Twelve of these, evenly spaced, stiffen the bolted foot of a welded steel drum that carries an antenna turntable. Sixty are needed a year.

- Datum: the drum's axis and the top face of its foot flange.
- The drum's outside is at 450 mm radius. The flange reaches out to 530 mm.
- M16 hexagon bolts sit on a 500 mm radius, 7.5° to each side of the gusset. A spanner must reach them.
- Boxes on the drum's side begin 100 mm above the flange.
- When the antenna overhangs, the bolts near one gusset pull with up to 1.6 kN in all.
- The flange's underside is machined after welding.
- Indoor use.

Each gusset ties the flange to the drum wall between two bolts. It is a corner plate in 10 mm S235, laser cut and welded along its two square edges.

It runs 55 mm out along the flange, past the 500 mm bolt radius, and stops 25 mm short of the rim. It stands 65 mm up the drum, which leaves 35 mm under the side boxes. The bolts lie 65 mm to each side of its middle plane, so there is room for a spanner.

The 1.6 kN acts 50 mm from the wall and bends the 65 mm root with 80 N·m, which is 11 MPa. Both tips end in 10 mm flats, because a sharp point would burn away under the weld. The inner corner is square, so the weld round the drum's foot has to stop on each side of it.

The part in CadQuery (millimetres):

```python
"""Drum gusset, drawn lying flat. The origin is its square corner, where the drum's outside meets the flange's top face; X runs out along the flange, Y up the drum and Z through the plate."""

import cadquery as cq

DRUM_GUSSET = (55, 65, 10)

toe = 10
top = 10

length, height, t = DRUM_GUSSET

result = (
    cq.Workplane("XY")
    .polyline([(0, 0), (length, 0), (length, toe), (top, height), (0, height)])
    .close()
    .extrude(t)
)
```
